A medicine refrigerator records its temperature from a probe in a small glycol vial, and this part keeps that vial lying level beside the right-hand chamber wall, so that it lifts out by hand. Measured from the front one of two 2.7 mm holes in the wall, 18 mm apart on a level line, the vial's axis runs front to back 26 mm lower and 21 mm off the wall; its 22 mm body ends 37 mm behind the hole, its wider cap starts 11 mm in front, and a rubber boot 36 mm across covers its base from 29 to 41 mm behind. Vial and probe weigh under 0.1 kg, a shelf hangs 30 mm above the holes, hands reach past to the stock, the air is damp at 2 to 8 °C, and yearly output is 3,000 refrigerators.

With so little weight to hold, 1 mm sheet is ample, and one laser-cut blank with three folds does the whole job. Powder coating protects the steel from the damp.

The cradle is a J against the wall. It is 36 mm long, so it fits between cap and boot with about 2 mm at each end and touches only the vial's body. Its lip rises 10 mm above the vial's axis: the vial can't roll out, yet comes free after a lift of 21 mm, with the boot still below the shelf.

Behind the cradle a second flange stands across the vial's end. The 12 mm boot sits in the 14 mm gap between the two, which stops the vial from sliding either way. The cradle's floor ends before this gap because the boot hangs lower than the floor.

The two 4 mm screw holes are above the lip, where a driver reaches them. The upper corners are rounded to 4 mm for passing hands. So is the second flange's lower outer corner, because it stands 33 mm off the wall, where a hand drawn back from the stock could catch on a square one. The lip also has two 8 mm holes.

The part in build123d (millimetres):

```python
"""Vial holder, placed as in the refrigerator: x points right, y to the rear and z up; the front hole in the wall is at (264, 164, 826)."""

from build123d import *

X = Vector(1, 0, 0)
Z = Vector(0, 0, 1)
CUT = Mode.SUBTRACT
PLATE = 1
WALL_X = 264
CLEAR = 4
VIAL_AT = Vector(243, 201, 800)
VIAL_D = 22
HOLDER_Y = 155
HOLDER_SCREWS = [(WALL_X - PLATE, y, VIAL_AT.Z + 26) for y in (164, 182)]


def at(point, up=Z, along=None):
    """A place whose z points along up."""
    return Plane(point, x_dir=along, z_dir=up).location


def pierce(places, axis, d, reach=5):
    """Holes through whatever lies within reach of each place."""
    with Locations(*[at(p, axis) for p in places]):
        Cylinder(d / 2, 2 * reach, mode=CUT)


def folded(plane, corners, t, start, end):
    """Bent sheet: the metal lies left of the line through the corners, and each inside radius is t."""
    axis, points = Vector(*map(abs, plane.z_dir)), [Vector(c) for c in corners]
    radii = [2 * t if (b - a).cross(c - b).Z > 0 else t for a, b, c in zip(points, points[1:], points[2:])]
    left = [Z.cross(b - a).normalized() for a, b in zip(points, points[1:])]
    inner = [p + (m + n) * (t / (1 + m.dot(n))) for p, m, n in zip(points, left[:1] + left, left + left[-1:])]
    with BuildSketch(Plane(axis * start, plane.x_dir, plane.z_dir)) as section:
        Polygon(*points, *reversed(inner), align=None)
        for corner, radius in zip(points[1:-1] + inner[1:-1], radii + [3 * t - r for r in radii]):
            fillet(section.vertices().sort_by_distance(corner)[0], radius)
    extrude(section.sketch, end - start, dir=axis)


low, top, rear = VIAL_AT.Z - VIAL_D / 2 - PLATE, VIAL_AT.Z + 36, VIAL_AT.Y + 5
lip = VIAL_AT.X - VIAL_D / 2 - PLATE
with BuildPart() as holder:
    folded(Plane.XZ, [(lip, low + 22), (lip, low), (WALL_X, low), (WALL_X, top)], PLATE, HOLDER_Y, VIAL_AT.Y - 10)
    folded(Plane.XY, [(WALL_X, HOLDER_Y), (WALL_X, rear), (lip, rear)], PLATE, low + 4, top)
    pierce([(lip, y, VIAL_AT.Z) for _, y, _ in HOLDER_SCREWS], X, 8)
    pierce(HOLDER_SCREWS, X, CLEAR)
    fillet(holder.edges().filter_by(Axis.X).filter_by(lambda e: e.center().X < lip + 1 and e.center().Z > low + 21), 4)
    fillet([holder.edges().sort_by_distance(corner)[0] for corner in ((WALL_X - PLATE / 2, HOLDER_Y, top), (lip, rear - PLATE / 2, top), (lip, rear - PLATE / 2, low + 4))], 4)

result = holder.part
```
